A 7.5 kg rescue drone stands on four legs, each working in the upright plane of its arm. 240 are needed a year.

Heights start at the root of the bracket's slot; x points outward from the slot's middle.
- The slot is 8.2 mm wide, 18 mm long and 32 mm deep, open below. M4 screws cross it at heights −11 and −26.
- A rubber foot goes on the lower end, with an 8 × 5 mm socket, 12 mm deep and round at its bottom, above 7 mm of solid rubber. Its axis leans 24° from upright, bottom outward, and it touches the ground at x = 122, height −228.
- Propeller blades sweep past from x = 68 outward at height −7. Stay 50 mm below them.
- A hard landing pushes the foot up with 500 N, without lasting bend.
- Mass counts: every gram is flown.

The leg is a bent beam: 500 N at 122 mm gives 61 N m at the head and almost nothing at the foot. So it tapers, from an 18 mm head through about 15 mm below the knee to 5 mm at the foot's socket.

It is 8 mm thick, which fits slot and foot alike, so the whole outline can be milled from flat plate. Just below the knee, 58 N m on 8 × 14 mm is about 220 MPa. That calls for 7075, which yields near 500; the common 6061, at about 275, would leave little for local peaks.

The head's top bears on the slot's root, and two 4.1 mm holes take the screws. The inner corner at the knee has a 6 mm radius to spread the stress.

Four curved slots along the middle, where bending stress is low, save about 10 g. They raise the local stress, so the first leg should be load-tested. The bowed outline passes far below the blades.

The part in build123d (millimetres):

```python
"""Leg, drawn in the plane of its arm: x outward from the aircraft's centre line, y up from the ground.
The middle of the bracket's slot is at x = 128, its root at y = 228."""

import math
from build123d import *

ROOT_R = 128


def polar(radius, angle, across=0):
    """The point at that radius along a line at that angle, and so far to the left of it."""
    c, s = math.cos(math.radians(angle)), math.sin(math.radians(angle))
    return radius * c - across * s, radius * s + across * c


LEG_T, LEG_TOP, LEG_HEAD_W, LEG_KNEE_Z = 8, 228, 18, 197
FOOT_R, FOOT_D, FOOT_WALL, FOOT_SOLE, FOOT_H, FOOT_ANGLE = 250, 5, 1, 6, 12, 114
LEG_OUTER, LEG_INNER = (184, 146), (172, 137)  # the bow of each edge passes here
LEG_SLOTS = [(0.05, 0.14, 6), (0.18, 0.27, 6), (0.31, 0.40, 5), (0.44, 0.53, 5)]  # from, to along the bow; width
LEG_BOLTS, LEG_BOLT_HOLE = [(ROOT_R, 217), (ROOT_R, 202)], 4.1
CUT = Mode.SUBTRACT
FOOT_AT = Vector(FOOT_R, FOOT_D / 2 + FOOT_WALL) + Vector(polar(FOOT_SOLE, FOOT_ANGLE))  # the leg's tip, above the foot's sole

up, out = Vector(polar(FOOT_H, FOOT_ANGLE)), Vector(polar(FOOT_D / 2, FOOT_ANGLE - 90))
inner, outer = (Vector(ROOT_R + s * LEG_HEAD_W / 2, LEG_KNEE_Z) for s in (-1, 1))
inner -= Vector(0, 2)
bow = Edge.make_three_point_arc((inner + outer) / 2, (Vector(LEG_INNER) + Vector(LEG_OUTER)) / 2, FOOT_AT + up)
with BuildPart() as leg:
    with BuildSketch() as profile:
        with BuildLine():
            Polyline(inner, (inner.X, LEG_TOP), (outer.X, LEG_TOP), outer)
            ThreePointArc(outer, LEG_OUTER, FOOT_AT + up + out)
            Line(FOOT_AT + up + out, FOOT_AT + out)
            ThreePointArc(FOOT_AT + out, FOOT_AT - up.normalized() * FOOT_D / 2, FOOT_AT - out)
            Line(FOOT_AT - out, FOOT_AT + up - out)
            ThreePointArc(FOOT_AT + up - out, LEG_INNER, inner)
        make_face()
        fillet(profile.vertices().filter_by(lambda v: LEG_KNEE_Z - 3 < v.Y < LEG_TOP - 1), 6)
        fillet(profile.vertices().group_by(Axis.Y)[-1], 1)
        for start, end, width in LEG_SLOTS:
            SlotArc(bow.trim(start + 0.01, end - 0.01), width, mode=CUT)
        with Locations(*LEG_BOLTS):
            Circle(LEG_BOLT_HOLE / 2, mode=CUT)
    extrude(amount=LEG_T / 2, both=True)

result = leg.part
```
